- Job: forms the rim of the top opening in a tracked robot's steel hull, and carries the removable deck with the arm on it.
- Datum: x forward from the hull's origin, y from its centreline.
- Hull: side walls' inner faces at y ±161; end panels meet the rim at x −267.4 and 296.
- Must pass through the opening: an equipment tray, x −232 to 78, y ±132, corners R22; a battery, x 86 to 262, y ±110.
- Deck bolts: M10 at (−242, ±132) and (271, ±132). They screw into closed weld nuts, 18 mm across, under the rim. Hollow dowels, 13 mm outside, surround the rear two and reach 3.5 mm into the rim.
- Screw heads 7 mm across hang 3 mm into the rim's top at x −47 and 81, y ±147.
- A seal 9 mm wide runs round the outer edge.
- Load: up to 229 N m from the arm, about any axis.
- Outdoors, rain and dust. 60 a year.

The rim must leave the largest opening and still hold four bolts. I laser-cut it in one piece from 4 mm S355, which welds into the hull and is coated with it.

The opening is 513 × 270 mm, so the tray passes with 3 mm on each side. Its corners have a 40 mm radius. That leaves metal where the bolts need it: 8 mm between a dowel's hole and the opening, and 9 mm at the front bolts. The tray's own corners still clear by 1 mm.

The arm's 229 N m about the vertical puts 229 / 0.264 = 867 N on each dowel. Over 13 × 3.5 mm that is 19 MPa. Tipping is harder on the rim: about the worst slanting axis, 229 N m pulls one bolt with 229 / 2 × √(1 / 0.264² + 1 / 0.513²) = 488 N, 29 mm from the side wall. If only a strip as wide as the weld nut bore that, it would see 488 × 29 / (18 × 4² / 6) = 295 MPa. S355 yields at 355 MPa, so 4 mm is enough. The two dowel holes are reamed, because they locate the deck. Four 11 mm holes give the hanging screw heads 2 mm all round.

The part in build123d (millimetres):

```python
"""Deck frame."""

from functools import cache
from math import atan2, cos, degrees, radians, sin
from build123d import *

def toward(point, length, angle):
    """The point that lies so far from another, at that angle."""
    return point[0] + length * cos(radians(angle)), point[1] + length * sin(radians(angle))


def heading(a, b):
    return degrees(atan2(b[1] - a[1], b[0] - a[0]))


def both(*points):
    """Each point and its mirror image across the x axis."""
    return [(x, side * y) for x, y in points for side in (-1, 1)]


CLEAR = {2.5: 2.9, 3: 3.4, 4: 4.5, 5: 5.5, 6: 6.6, 8: 9, 10: 11, 12: 12.5}
HULL_Y = 165
SIDE_T = 4
PANEL_T = 1.5
INNER_Y = HULL_Y - SIDE_T
FLOOR_Z, HULL_TOP = 110, 395
HULL = [(-268, HULL_TOP), (-408, 333), (-408, 224), (-320, FLOOR_Z), (400, FLOOR_Z), (441, 145), (441, 279), (297, HULL_TOP)]
REAR_SLOPE, FRONT_SLOPE = heading(HULL[0], HULL[1]), heading(HULL[7], HULL[6])
DECK_X = (HULL[0][0], HULL[7][0])
FRAME_T, FRAME_RIM, HATCH_R = 4, 26, 40
DECK_BOLTS = both((-242, 132), (271, 132))  # M10, tightened to 25 N m
DECK_DOWELS, DECK_DOWEL = DECK_BOLTS[:2], (10.6, 13, 8)  # hollow dowels round the rear bolts: bore, outside, length
HANDLE_AT = both((17, 147))
HANDLE_SPAN = 128
HANDLE_HOLES = [(x + end * HANDLE_SPAN / 2, y) for x, y in HANDLE_AT for end in (-1, 1)]
CUT = Mode.SUBTRACT


def holes(d, points):
    """Round holes in the sketch that is open."""
    with Locations(*points):
        Circle(d / 2, mode=CUT)


FRAME_X = (toward(HULL[0], PANEL_T, REAR_SLOPE + 90)[0], toward(HULL[7], PANEL_T, FRONT_SLOPE - 90)[0])


def hatch_outline(inset=0):
    with BuildSketch() as plan:
        with Locations((sum(DECK_X) / 2, 0)):
            RectangleRounded(DECK_X[1] - DECK_X[0] - 2 * (FRAME_RIM + inset), 2 * (INNER_Y - FRAME_RIM - inset), HATCH_R - inset)
    return plan.sketch


@cache
def make_deck_frame():
    """A rim round one hatch; its corners take the deck's bolts and dowels."""
    with BuildPart() as deck_frame:
        with BuildSketch():
            with Locations((sum(FRAME_X) / 2, 0)):
                Rectangle(FRAME_X[1] - FRAME_X[0], 2 * INNER_Y)
            add(hatch_outline(), mode=CUT)
            holes(11, HANDLE_HOLES)
            holes(CLEAR[10], DECK_BOLTS)
            holes(DECK_DOWEL[1], DECK_DOWELS)
        extrude(amount=FRAME_T)
    return deck_frame.part


result = make_deck_frame()
```
